The user draws a drone's battery out of the tail by hand. Design the lower part of its case, which also has to lock the pack in flight. A flat lid, 0.95 thick, with a rear wall and a lip for the thumb at the tail, will be welded on top.

Datum: the front stop of the bay, at the top of the two rails, 8.2 apart, on which the pack slides. The bay is 31.3 wide and 11.45 high. At the tail, 65 behind, is a sill with an opening 7 wide above it; the sill's top is 3 below the rails. Between the rails, a camera 42 to 50 behind the datum reaches up to 1.8 below their top; behind it the body's floor is 4.5 below.

Inside go a pouch cell of 55 x 28 x 8.5, with a protection circuit of 3 x 22 x 3.2 at its front, and a charge board of 9.9 x 28.1 x 0.8 above and ahead of that circuit, underside 6.1 up. Two contact blades, 1.6 each side of centre and 7.6 to 9.5 up, enter 5 deep from the front. A USB plug is pushed into the same end, 8.4 right of centre and 8.5 up. The sockets for blades and plug stand on the charge board and are 7.4 and 8.9 wide. The cell needs room to swell. Plan for 100,000 a year.

The bay leaves little height, so floor and walls are only about 1 mm, and the latch goes below the floor, between the rails. It is a tongue, 6.4 mm wide and 1.7 mm thick, moulded in one with the tray. Its 1.3 mm barb drops inside the sill and overlaps it by 1.1 mm. The floor is cut away above it, so it can swing up, and its ribbed tab stands out at the tail for a fingertip. About 5 N should release it, to be tested. That window, 7.4 mm wide and 14 mm long, would leave the cell's underside bare, and a pouch pierced there can catch fire. So a glass-epoxy sheet, 0.2 mm thick, 11.2 mm wide and 15.9 mm long, is glued over it before the cell goes in. It lies in a recess of the floor, which reaches 2 mm past the window at the front and both sides. The recess is 0.25 mm deep, to take the glue as well, so the cell lies flat and keeps its room to swell; 0.7 mm of floor is left under it. To let go, the tongue rises about 1.5 mm at the tray's end, where it has 1.8 mm to the sheet. The price of this layout is one more piece to glue in.

ABS is springy enough for the latch and welds to an ABS lid. The front lower edge is bevelled 0.8 mm to ride up onto the rails.

Small stops beside the protection circuit keep the cell from sliding onto it. Posts carry the charge board, and angled stops behind its rear corners take the push of the USB plug. A notch in the front wall admits blades and plug.

The part in CadQuery (millimetres):

```python
"""Battery tray. X runs from nose to tail, Y to the right and Z up; the brief's datum lies at X = -20.3, Y = 0, Z = 18."""

import math

import cadquery as cq

WALL, THIN, DRAFT = 1.0, 0.95, 0.6
PLAY = 0.1
CELL_HEAD = (3, 22, 3.2)
PACK_FRONT = -20.3
PACK_REAR = 47.6
PACK_Y = 15.4
PACK_LOW = 18
PACK_TOP = 29.2
PACK_LEAD_IN = 0.8
GRIP_RIBS = (49.2, 51, 52.8)
LATCH_ROOT, LATCH_Y, LATCH_Z, LATCH_CATCH, LATCH_END, LATCH_BARB = 31.6, 3.2, 15.2, 44.3, 53.5, 1.1
LATCH_T = 1.7
SILL_Z = LATCH_Z - 0.2
COVER_LAP, COVER_SEAT = 2, 0.25  # a glass-epoxy sheet, 0.2 thick, is glued in over the latch's window
CHARGER_X, CHARGER_SIZE, CHARGER_Z, CHARGER_T, USB_Y = -14.35, (9.9, 28.1), 24.1, 0.8, 8.4
CHARGER_CORNER = 2  # its rear corners bear on two stops, which take the push of the USB plug
CONTACT_W = 7.4


def block(x0, x1, y0, y1, z0, z1, draft=0, r=0):
    """A box raised from z0 to z1 (or sunk, if z1 is less), narrowing by the draft, its upright edges rounded by r."""
    plan = cq.Sketch().rect(x1 - x0, y1 - y0)
    if r:
        plan = plan.vertices().fillet(r)
    return (
        cq.Workplane("XY", origin=((x0 + x1) / 2, (y0 + y1) / 2, z0))
        .placeSketch(plan)
        .extrude(z1 - z0, taper=draft)
    )


def nose_wedge(inset=0):
    """What the sloping lead-in takes off below the nose."""
    x = PACK_FRONT + PACK_LEAD_IN + inset * math.sqrt(2)
    return (
        cq.Workplane("XZ")
        .polyline([(x + 5, PACK_LOW - 5), (x - 15, PACK_LOW + 15), (x - 15, PACK_LOW - 5)])
        .close()
        .extrude(PACK_Y + 2, both=True)
    )


def pack_port():
    """The notch in the pack's front wall for the contact socket and the USB socket."""
    return block(PACK_FRONT - 1, PACK_FRONT + 1.2, -CONTACT_W / 2 - PLAY, USB_Y + 4.5 + PLAY, CHARGER_Z + CHARGER_T - PLAY, PACK_TOP)


def latch_window():
    return block(LATCH_ROOT + 1, PACK_REAR, -LATCH_Y - 0.5, LATCH_Y + 0.5, PACK_LOW - 1, PACK_LOW + THIN + 0.1)


def cover_recess():
    """Seat of the sheet that shields the cell over the latch's window."""
    half = LATCH_Y + 0.5 + COVER_LAP
    return block(LATCH_ROOT + 1 - COVER_LAP, PACK_REAR + 1, -half, half, PACK_LOW + THIN - COVER_SEAT, PACK_LOW + THIN + 1)


def grip_ribs(half, z, way):
    """Ridges across the latch's tab, by which a fingertip draws the pack."""
    ribs = cq.Workplane("XZ")
    for x in GRIP_RIBS:
        ribs = ribs.polyline([(x - 0.7, z), (x - 0.3, z + way * 0.6), (x + 0.3, z + way * 0.6), (x + 0.7, z)]).close()
    return ribs.extrude(half, both=True)


top, end, floor = PACK_TOP - THIN, PACK_REAR - THIN, PACK_LOW + THIN
wall = CHARGER_X + CHARGER_SIZE[0] / 2

cavity = block(PACK_FRONT + THIN, PACK_REAR + 2, WALL - PACK_Y, PACK_Y - WALL, top, floor, DRAFT, 0.6).cut(nose_wedge(WALL + PLAY))
tray = (
    block(PACK_FRONT, PACK_REAR + 3, -PACK_Y, PACK_Y, top, PACK_LOW, DRAFT, 1.5)
    .cut(nose_wedge())
    .cut(cavity)
    .cut(block(end, PACK_REAR + 5, -PACK_Y - 1, PACK_Y + 1, PACK_LOW - 1, PACK_TOP))
)

corner, reach = CHARGER_SIZE[1] / 2 - CHARGER_CORNER, PACK_Y - 0.5
cell_stop = block(wall - 1.1, wall + 0.1, CELL_HEAD[1] / 2 + 0.5, reach, floor - 0.2, CHARGER_Z, DRAFT)  # stop of the cell, beside its protection circuit
board_rest = block(CHARGER_X - 2.6, CHARGER_X - 1.4, PACK_Y - 2.1, reach, floor - 0.2, CHARGER_Z, DRAFT)
board_stop = (  # stop of the charge board
    cq.Workplane("XY", origin=(0, 0, floor - 0.2))
    .polyline([(wall + 0.05 - WALL, corner + WALL), (wall + 0.05, corner + WALL), (wall + 0.05, reach), (wall + 0.05 + corner - reach, reach)])
    .close()
    .extrude(CHARGER_Z + CHARGER_T + 1 - (floor - 0.2), taper=DRAFT)
)
for stop in (cell_stop, board_rest, board_stop):
    tray = tray.union(stop).union(stop.mirror("XZ"))

tray = tray.cut(pack_port()).cut(latch_window()).cut(cover_recess())

barb = SILL_Z - LATCH_BARB  # about 5 N on the tab lift it over the sill
latch = (
    cq.Workplane("XZ")
    .polyline([
        (LATCH_ROOT - 7, PACK_LOW), (LATCH_ROOT - 1.6, PACK_LOW - 1.3), (LATCH_ROOT - 0.2, LATCH_Z),
        (LATCH_CATCH - 3.6, LATCH_Z), (LATCH_CATCH - 0.5, barb), (LATCH_CATCH, barb), (LATCH_CATCH, LATCH_Z),
        (LATCH_END, LATCH_Z), (LATCH_END, LATCH_Z + LATCH_T), (LATCH_ROOT + 1.5, LATCH_Z + LATCH_T),
        (LATCH_ROOT + 1, LATCH_Z + LATCH_T + 0.5), (LATCH_ROOT + 1, PACK_LOW),
    ])
    .close()
    .extrude(LATCH_Y, both=True)
)

result = tray.union(latch).union(grip_ribs(LATCH_Y, LATCH_Z, -1))
```
